Heights are from the shelf, with the pan axis as origin.
- Turns a camera head ±135 degrees and holds one side of it.
- Bearing below: 15 bore, from 33 to 38; only its inner ring, up to 17.9 across, turns.
- Pan shaft: 5 mm, flats 3 apart from 30 to 36.
- Fixed housing: top at 38, radius 42.5. Two 4 mm pegs stand on it at radius 34, up to 41.5, 143 degrees each side of −y, as pan stops.
- Head: radius 34, 48 wide, tilt axis along x at 85. Its shaft is like the pan shaft, with flats from x = 24.5 to 30.5.
- The head's snout is 47 across and ends 28 from the tilt axis. It looks from 30 degrees down to 90 up, and must touch the skirt just past 30 down, as tilt stop.
- A separate arm holds the head's −x side. Its foot stands at height 50, with screw pilots at (−28.5, ±9) and a wire way at (−29, 0).
- 0.034 N m at each shaft. Yearly need: one.

The head's shaft goes into its socket sideways, so the head can't drop into a closed fork. I make skirt and right arm as one print, and the loose arm closes the other side. Sintered PA12 allows the hollow ear, and black lacquer finishes it.

The neck is 14.6 across in a 15 bore, and both shaft sockets are 0.3 over the shaft. Epoxy fills these gaps, so the flats drive without play. A shoulder 17.5 across rests on the inner ring and misses the outer.

The skirt runs 0.6 above the housing and hides the bearing. Its top is at 50, 1 mm below the head's round body. The snout's rim swings further out, at √(28² + 23.5²) = 36.6 from the tilt axis: it clears the skirt by 0.6 at 30 degrees down and touches it at 33, which gives the tilt stepper its point to count from. The ear's face at 24.6 leaves 0.6 beside the head. Under the skirt a 3 mm rib at −y meets the pegs just past the pan's range, which gives the pan stepper a point to count from.

The part in OpenSCAD (millimetres):

```openscad
// Camera yoke.

$fn = 96;

M2_CLEAR = 2.4;
PRINT_PLAY = 0.3;  // sintered faces stray by 0.3
EPOXY_PLAY = 0.4;
LEAD_IN = 0.5;
CAMERA_BASE_H = 38;
NECK_D = 15;
PAN_MOTOR_Z = 26;
PAN_STOP_R = 34;
SKIRT_R = 42;
SKIRT_TOP_R = 34;
SKIRT_TOP = 50;
SKIRT_GAP = 0.6;
HEAD_Z = 85;
EAR_R = 19;
EAR_IN = 24.6;
EAR_OUT = 44;
EAR_ROUND = 8;
ARM_BOLTS = [[-28.5, -9], [-28.5, 9]];
ARM_WIRE_X = 29;
STEPPER_SHAFT = 5;  // shaft diameter
STEPPER_FLATS = 3;  // across the shaft's two flats
eps = 0.01;

rim = CAMERA_BASE_H + SKIRT_GAP;
under = SKIRT_TOP - 2.5;
tip = PAN_MOTOR_Z + 4.2;
neck = (NECK_D - EPOXY_PLAY) / 2;

// The centre of the circle through three points.
function centre(a, b, c) =
    let (d = 2 * (a.x * (b.y - c.y) + b.x * (c.y - a.y) + c.x * (a.y - b.y)))
    [((a * a) * (b.y - c.y) + (b * b) * (c.y - a.y) + (c * c) * (a.y - b.y)) / d,
     ((a * a) * (c.x - b.x) + (b * b) * (a.x - c.x) + (c * c) * (b.x - a.x)) / d];

// Points on the arc from a through b to c.
function arc(a, b, c, steps = 16) =
    let (m = centre(a, b, c), r = norm(a - m),
         from = atan2(a.y - m.y, a.x - m.x), to = atan2(c.y - m.y, c.x - m.x))
    [for (i = [0 : steps]) let (t = from + (to - from) * i / steps) m + r * [cos(t), sin(t)]];

module bores(points, diameter, z0, z1) {
    for (p = points)
        translate([p.x, p.y, z0])
            cylinder(d = diameter, h = z1 - z0);
}

// Puts z = 0 on the ear's inner face, with z pointing outwards.
module on_ear() {
    translate([EAR_IN, 0, HEAD_Z])
        rotate([90, 0, 90])
            children();
}

module ear() {
    length = EAR_OUT - EAR_IN;
    rotate_extrude()
        polygon(concat(
            [[0, 0], [EAR_R, 0]],
            [for (i = [0 : 24]) let (t = 90 * i / 24)
                [EAR_R - EAR_ROUND + EAR_ROUND * cos(t), length - EAR_ROUND + EAR_ROUND * sin(t)]],
            [[0, length]]));
}

// An arm and its round ear, hollow, with a wire way down to the skirt.
module yoke_arm() {
    difference() {
        union() {
            on_ear() ear();
            translate([0, 0, SKIRT_TOP - eps])
                linear_extrude(HEAD_Z - SKIRT_TOP + eps)
                    intersection() {
                        circle(SKIRT_TOP_R - 0.2, $fn = 192);
                        translate([EAR_IN, 1 - EAR_R])
                            square([EAR_OUT - EAR_IN, 2 * (EAR_R - 1)]);
                    }
        }
        on_ear()
            translate([0, 0, 2.5])
                cylinder(r = EAR_R - 6, h = EAR_OUT - EAR_IN - 5.5);
        bores([[ARM_WIRE_X, 0]], 6, SKIRT_TOP - 1, HEAD_Z);
    }
}

// For a stepper's shaft, which is bedded in epoxy: the flats drive, and no play is left.
module flatted_socket(depth) {
    translate([0, 0, -eps])
        linear_extrude(depth + eps)
            intersection() {
                circle(d = STEPPER_SHAFT + PRINT_PLAY);
                square([2 * STEPPER_SHAFT, STEPPER_FLATS + PRINT_PLAY], center = true);
            }
}

module skirt() {
    rotate_extrude($fn = 192)
        polygon(concat(
            arc([SKIRT_R, rim], [SKIRT_R - 3, rim + 6.5], [SKIRT_TOP_R, SKIRT_TOP]),
            [[0, SKIRT_TOP], [0, tip], [neck - LEAD_IN, tip], [neck, tip + LEAD_IN], [neck, CAMERA_BASE_H],
             [NECK_D / 2 + 1.25, CAMERA_BASE_H], [NECK_D / 2 + 1.25, under],
             [SKIRT_TOP_R - 0.5, under], [SKIRT_R - 2.2, rim]]));
}

difference() {
    union() {
        skirt();
        // the rib that meets the pegs
        rotate([90, 0, 90])
            linear_extrude(3, center = true)
                polygon([[3 - PAN_STOP_R, rim], [1.5 - SKIRT_R, rim],
                         [-SKIRT_TOP_R, under + 0.5], [3 - PAN_STOP_R, under + 0.5]]);
        yoke_arm();
        on_ear() cylinder(r = 5, h = 9);
    }
    on_ear() flatted_socket(7);
    translate([0, 0, tip]) flatted_socket(6.5);
    bores([[ARM_WIRE_X, 0], [-ARM_WIRE_X, 0]], 6, under - 1, SKIRT_TOP + eps);
    bores(ARM_BOLTS, M2_CLEAR, under - 1, SKIRT_TOP + eps);
}
```
